A drone's cargo box hangs by two runners and slides in from the rear. Design the guide for the right side; the same part should serve the left.

Datum: aircraft centre, y rearward, heights below the frame plate's underside.
- The runner's head is 3 mm thick, from 3 to 6 mm down, and spans x 102 to 116. Its stem below ends at x 108, but from y 152 back (at home) a heel fills the head's full width down to the box roof. The nose is bevelled 1 mm above and below.
- At home the runner lies from y −128 to 166.
- The plate has M3 holes at x 120.5, y −60, 0, 60 and 120.
- Keep clear of a screw head that begins at y 154.5 (7.6 mm wide about x 110, 2.2 mm high), the cover at x 125 by the front end, and the box roof 14.5 mm down.

The box pulls 51 N on each side. Allow 1 mm sideways for heat, and catch a box held 3 mm too high or low. No grease; rain and dust. 100 a year.

Dry sliding in dust points to acetal. The rail is sawn from strip, 13 × 9 mm and 245 mm long, then grooved on the mill and drilled in a jig.

Its inner face stands at x 111, so the runner's head reaches 5 mm into a groove 6 mm deep. That leaves the 1 mm asked for sideways. The groove is 3.6 mm high, with 0.3 mm above and below the head.

Over the last 25 mm the groove opens by 2 mm up and down and 4 mm in depth. With the play and the runner's bevel, the mouth takes in 2 + 0.3 + 1 = 3.3 mm of height error.

That serves a box held too low. One held too high first meets the screw head behind the mouth: only 3 + 1 − 2.2 = 1.8 mm passes under it, 1.2 mm short of the 3 mm asked for. The rail can't reach back to cure this: from y 152 the heel fills the lower lip's place, and with an upper lip alone the rail would no longer turn over for the left.

So the plate's designer is asked for a ramp on each side, glued under the plate behind the screw head at x 106 to 116, y 163 to 183, 0.8 mm thick at its rear and 2.4 mm at its front. It is of nylon, which takes glue better than acetal. A nose held 3 mm too high has its upper edge 3 + 1 − 3 = 1 mm down, so it slips under the ramp's rear and leaves its front 2.4 mm down, 0.2 mm below the screw head. In the plain groove the runner rises to 3 − 0.3 = 2.7 mm at most, 0.3 mm clear of the ramp. Without the ramps the limit stays at 1.8 mm.

In the plain groove the lips are 2.7 mm thick. With 51 N at the edge, spread over the 220 mm of plain groove, they see about 1 MPa. At the mouth they thin to 0.7 mm, and with the groove 10 mm deep there, 10 mm of lip bears only about 2.5 N at its edge at 30 MPa. It steers the nose; the hands must carry the box until the head is in the plain groove.

The screw holes pass behind the groove, with 1.8 mm of acetal on each side. Groove and flare are symmetrical in height, so the rail turned over fits the left.

CAD program (CadQuery, mm):

```python
"""Rail."""

import cadquery as cq

CLEAR = {2.5: 2.9, 3: 3.4, 4: 4.5, 6: 6.6}  # ISO 273, medium
RUNNER_X = 102
RUNNER_HEAD = 14
RUNNER_T = 3
RAIL_X, RAIL_W, RAIL_H, RAIL_FRONT, RAIL_MOUTH, RAIL_BOLTS, RAIL_BOLT_X = 111, 13, 9, -95, 150, [-60, 0, 60, 120], 120.5
SLIDE_PLAY, GAUGE_PLAY = 0.3, 1  # a side: up and down, and across, where a warm box grows
FLARE_L, FLARE_UP, FLARE_OUT = 25, 2, 4  # with the runner's bevel, the mouth catches a box that is offered 3 off in any direction; one more than 1.8 too high still needs a ramp under the plate to pass the screw head
GROOVE_DEPTH, GROOVE_H = RUNNER_X + RUNNER_HEAD + GAUGE_PLAY - RAIL_X, RUNNER_T + 2 * SLIDE_PLAY


def make_rail():
    """About the middle of its groove, from the grooved face: turned over, it is the other side's rail."""
    front = cq.Workplane("XY", origin=(0, RAIL_FRONT, 0))
    groove = front.box(2 * GROOVE_DEPTH, RAIL_MOUTH - RAIL_FRONT, GROOVE_H, centered=(True, False, True))
    flare = (
        cq.Workplane("XZ", origin=(0, RAIL_MOUTH - FLARE_L, 0))
        .rect(2 * GROOVE_DEPTH, GROOVE_H)
        .workplane(offset=-FLARE_L)
        .rect(2 * (GROOVE_DEPTH + FLARE_OUT), GROOVE_H + 2 * FLARE_UP)
        .loft(ruled=True)
    )
    return (
        cq.Workplane("XY", origin=(0, RAIL_FRONT, 0))
        .box(RAIL_W, RAIL_MOUTH - RAIL_FRONT, RAIL_H, centered=(False, False, True))
        .cut(groove)
        .cut(flare)
        .faces(">Z")
        .workplane(origin=(0, 0, 0))
        .pushPoints([(RAIL_BOLT_X - RAIL_X, y) for y in RAIL_BOLTS])
        .hole(CLEAR[3])
    )


result = make_rail()
```
